When someone wrenches a robot's arm past its range, a 12 mm steel pin on the arm's shaft must hit something solid. The pin sweeps 26 mm in front of a 4 mm steel plate and swings up to 42.5° from straight down in normal use. The stop stands on the plate, 57 mm from the shaft's axis and 60° from straight down, over a 9 mm hole for an M8 x 20 screw from behind. It takes 40 N m, about 725 N where the pin meets it. A gear of 93 mm diameter turns on the same axis, 7 to 15 mm off the plate, and a cover leaves 69 mm of radius and 48 mm of height. Two stops serve each arm, 800 a year.

A plain round post works whichever side the pin comes from and needs no alignment. It is sawn from 16 mm free-cutting steel bar, drilled, tapped and blackened.

The diameter fits its neighbours: 2.5 mm remain to the gear and 4 mm to the cover. It also sets the stop's angle. Pin and post touch 14° before their centres would meet, so the pin stops at 45.8° from straight down, about 3° beyond its widest working swing.

The post is 32 mm long, to cover the pin's full thickness. At its foot, 725 N × 26 mm bends a section with an 8 mm bore: 18,850 / 377 = 50 MPa. Tipping about its edge pulls the screw with about 2.4 kN, which an M8 takes easily. The thread is 18 mm deep, and the screw enters 16 mm.

The part in CadQuery (millimetres):

```python
"""Stop post. The shaft's stop pin meets it just beyond the arm's range."""

import cadquery as cq

STOP_POST = (16, 32)
STOP_POST_THREAD = (18, 22)
PITCHES = {3: 0.5, 4: 0.7, 5: 0.8, 6: 1, 8: 1.25}


def tapped(body, d, face, thread, drill):
    """Blind tapped holes: the thread at its major diameter, and the tap drill below it."""
    body = body.faces(face).workplane(origin=(0, 0, 0)).hole(d, thread)
    return body.faces(face).workplane(origin=(0, 0, 0)).hole(d - PITCHES[d], drill)


post = cq.Workplane("XY").circle(STOP_POST[0] / 2).extrude(STOP_POST[1])
post = tapped(post, 8, "<Z", *STOP_POST_THREAD)

result = post
```
